Two small cameras in the nose of a drone look ahead for obstacles. This piece fills the window in front of them and shades their lenses. Coordinates are in mm: x from the centreline, y aft (so the nose is negative), z up.

- Window in the canopy: 47.6 wide, 9.2 high, corner radius 4.5, centred at z = 31.4.
- Cameras: barrels of 4.4 diameter at x = ±17.8, z = 31.4, ending at y = -78.6. Each needs a clear cone of 60 degrees, 3.4 wide at y = -79.1.
- Support: a flat metal tongue between the cameras, 23.6 wide, from z = 30.3 to 31.8, with its front edge at y = -80.7.
- The canopy's nose lies at about y = -84.6 on the centreline, just above the window, and curves back to about y = -77 at the window's ends. Below, the window runs into the main camera's opening, about 42 wide there, so the piece's lower edge is free.
- The piece is seen from the front, takes only handling loads, and must come off for service.
- Needed: 500,000 a year.

The cameras fix most of this part. Each barrel enters a 4.5 mm bore, 0.05 mm clear all round, and meets a ledge with a 3.4 mm hole. After a 0.5 mm land the hole opens in a cone of 62 degrees, so the bezel stays out of the picture.

The outline is the window's, drawn in by 0.15 to 0.25 mm a side. The front is a shallow curve that reaches y = -83.9 in the middle, 0.7 mm behind the canopy's nose. The canopy curves back faster, so the bezel's ends stand about 4 mm proud of it. The back is flat at y = -77.2. A pocket 25.2 mm wide and 3.6 mm deep takes the tongue, to which the bezel is taped, and thins the middle of the moulding.

It is moulded in black PC, which takes a gloss from the tool without paint. Pocket, bores and cones all run fore and aft, so the tool needs no slides.

The part in CadQuery (millimetres):

```python
"""Nose bezel."""

import math
import cadquery as cq

WALL = 1.2
VISOR_X, VISOR_Z, VISOR_R, EYE_X = 23.8, 31.4, 4.6, 17.8
BEZEL_BACK, EYE_Y = -77.2, -78.6
FIT = 0.12


def tan(angle):
    return math.tan(math.radians(angle))


def block(width, height, r, start, end, draft):
    """A rounded rectangle around the visor's centre, extruded from y = start forward to y = end, narrowing by the draft."""
    return (
        cq.Workplane("XZ", origin=(0, start, VISOR_Z))
        .sketch()
        .rect(width, height)
        .vertices()
        .fillet(r)
        .finalize()
        .extrude(start - end, taper=draft)
    )


def make_nose_bezel():
    bezel = block(2 * (VISOR_X - FIT), 2 * (VISOR_R - FIT), VISOR_R - 0.1 - FIT, BEZEL_BACK + 1.5, -90, 1)

    # curved front and flat back, seen from above
    front = (
        cq.Workplane("XY", origin=(0, 0, 20))
        .polyline([(0, -85.9), (25, -80.6), (25, BEZEL_BACK), (-25, BEZEL_BACK), (-25, -80.6)])
        .close()
        .extrude(20)
        .edges("|Z")
        .edges("<Y")
        .fillet(90)
    )
    window = block(2 * 12.6, 2 * (VISOR_R - WALL), 1, BEZEL_BACK, -80.8, 2)

    # stepped eye hole, flaring toward the front
    flare = EYE_Y - 0.5
    eye = (
        cq.Workplane("XY", origin=(EYE_X, 0, VISOR_Z))
        .polyline([
            (0, -70),
            (4.5 / 2, -70),
            (4.5 / 2, EYE_Y),
            (3.4 / 2, EYE_Y),
            (3.4 / 2, flare),
            (3.4 / 2 + (flare + 86) * tan(31), -86),
            (0, -86),
        ])
        .close()
        .revolve(360, (0, 0, 0), (0, 1, 0))
    )
    return bezel.intersect(front).cut(window).cut(eye).cut(eye.mirror("YZ"))


result = make_nose_bezel()
```
